Each end of a vacuum ball valve is closed by a cap, 4,000 a year, here measured outward from its joint with the body, whose bore is 78 mm and whose O-ring groove reaches 83.2 mm. It carries a PTFE seat of 64.9 mm diameter with its front at -9 mm, backed by a 4 mm O-ring that needs a floor at +1 mm, and a line flange of 95 mm diameter with its back at 38.5 mm, a 61 mm socket 7.5 mm deep, and a vacuum-tight joint without crevices on the inside. Four M10 × 100 bolts with 9 mm shanks on a 100 mm circle pull it on with 5 to 7.5 kN each and are put in after the flange is fixed; the passage is 50 mm, and the cap is baked at 150 °C.

The bolts decide the plate. They must lean in past the flange, so the ears have 12 mm holes round the 9 mm shanks. From the plate's 87 mm edge to the bolt is 6.5 mm; at 7.5 kN the 9.5 mm thick ear sees 7500 × 6.5 / 325 = 150 MPa, which cast 304 bears. The ears stand back 0.5 mm, so only the turned ring touches the body.

I cast the cap by investment and turn spigot, joint face and seat pocket in one set-up, to keep the seat true to the body. The spigot is 77.9 mm for 5 mm, then a 75 mm nose backs the seat's rim to its front. The pocket is 65 by 10 deep, with a notch 0.5 mm into its wall that vents the space round the O-ring.

The 63 mm neck ends in a 60.9 mm pilot, flush with the socket's inner end, where a small lip is fused to the flange by TIG.

CAD program (CadQuery, mm):

```python
"""End cap. Z points away from the body; the joint face is z = 0."""

from math import cos, hypot, radians, sin
import cadquery as cq

BORE, FACE_TO_FACE = 50, 167
EDGE = 0.4  # break on turned edges
PLAY = 0.1  # off the spigot and the flange's pilot
FLANGE_T = 12
RECESS_H = 4.5
BODY_L = 66
CAST_EDGE = 0.8
CAVITY_D = 78
PLATE_D, PLATE_T = 87, 10
EAR_R, EAR_TAPER, EAR_HOLE, EAR_BACK = 9.5, 10, 12, 0.5
CAP_NECK_D, CAP_BLEND = 63, 3
MOUTH_D, MOUTH_H, LIP_H = 55, 4.5, 0.6
SOCKET_D = 61
SPIGOT_H, SPIGOT_FIT_H, NOSE_D = 9, 5, 75  # the nose backs the seat's whole rim
NOTCH_D, NOTCH_H = 8, 0.5
BOLT_CIRCLE, BOLT_ANGLES = 100, (45, 135, 225, 315)
SEAT_D, SEAT_RIM_T = 65, 7
SEAT_GROOVE_H = 3
CAP_L = (FACE_TO_FACE - BODY_L) / 2 - RECESS_H
CAP_SHOULDER = (FACE_TO_FACE - BODY_L) / 2 - FLANGE_T
POCKET_H = SEAT_RIM_T + SEAT_GROOVE_H


def disc(d, z0, z1):
    """A disc about Z."""
    return cq.Workplane("XY", origin=(0, 0, z0)).circle(d / 2).extrude(z1 - z0)


def rims(part, *places):
    """The circular edges about Z at these (diameter, height)."""
    return part.edges("%CIRCLE").filter(
        lambda e: any(abs(2 * e.radius() - d) + abs(e.Center().z - z) < 1e-3 for d, z in places)
    )


# Plate with four ears
c, s = cos(radians(EAR_TAPER)), sin(radians(EAR_TAPER))
tip_x, tip_y = BOLT_CIRCLE / 2 + EAR_R * s, EAR_R * c
root_x, root_y = tip_x - 2 * EAR_R * c, tip_y + 2 * EAR_R * s
ear = (
    cq.Workplane("XY", origin=(0, 0, EAR_BACK))
    .moveTo(tip_x, -tip_y)
    .threePointArc((BOLT_CIRCLE / 2 + EAR_R, 0), (tip_x, tip_y))
    .lineTo(root_x, root_y)
    .lineTo(root_x, -root_y)
    .close()
    .extrude(PLATE_T - EAR_BACK)
)
plate = disc(PLATE_D, EAR_BACK, PLATE_T)
for angle in BOLT_ANGLES:
    plate = plate.union(ear.rotate((0, 0, 0), (0, 0, 1), angle))
plate = (
    plate.edges("|Z")
    .filter(lambda e: abs(hypot(e.Center().x, e.Center().y) - PLATE_D / 2) < PLAY < abs(e.Center().y))
    .fillet(CAST_EDGE)
)
plate = plate.faces("<Z or >Z").edges().fillet(CAST_EDGE)
cap = plate.union(disc(PLATE_D, 0, PLATE_T / 2))

# Neck, and the pilot for the flange
cap = cap.union(disc(CAP_NECK_D, PLATE_T, CAP_SHOULDER))
cap = rims(cap, (CAP_NECK_D, PLATE_T)).fillet(CAP_BLEND)
cap = cap.union(disc(SOCKET_D - PLAY, CAP_SHOULDER, CAP_L))

# Lip that is fused to the flange on the vacuum side
lip = (
    cq.Workplane("XZ")
    .moveTo(MOUTH_D / 2, CAP_L)
    .threePointArc(
        ((MOUTH_D + SOCKET_D - PLAY) / 4, CAP_L + LIP_H),
        ((SOCKET_D - PLAY) / 2, CAP_L),
    )
    .close()
    .revolve(360, (0, 0, 0), (0, 1, 0))
)
cap = cap.union(lip)

# Spigot with the seat's pocket
cap = (
    cap.union(disc(CAVITY_D - PLAY, -SPIGOT_FIT_H, 0))
    .union(disc(NOSE_D, -SPIGOT_H, 0))
    .cut(disc(SEAT_D, -SPIGOT_H, POCKET_H - SPIGOT_H))
)
cap = rims(
    cap, (CAVITY_D - PLAY, -SPIGOT_FIT_H), (NOSE_D, -SPIGOT_H), (SEAT_D, -SPIGOT_H)
).chamfer(EDGE)

# A notch in the pocket's wall lets the room outside the seat's O-ring be pumped
cap = cap.cut(disc(NOTCH_D, -SPIGOT_H, 0).translate(((SEAT_D - NOTCH_D) / 2 + NOTCH_H, 0, 0)))

# Bore with a flared mouth
mouth = cq.Solid.makeCone(BORE / 2, MOUTH_D / 2, MOUTH_H, pnt=cq.Vector(0, 0, CAP_L - MOUTH_H))
cap = cap.cut(disc(BORE, -SPIGOT_H, CAP_L)).cut(cq.Workplane(obj=mouth))

cap = (
    cap.copyWorkplane(cq.Workplane("XY", origin=(0, 0, PLATE_T)))
    .polarArray(BOLT_CIRCLE / 2, BOLT_ANGLES[0], 360, len(BOLT_ANGLES))
    .hole(EAR_HOLE)
)

result = cap
```
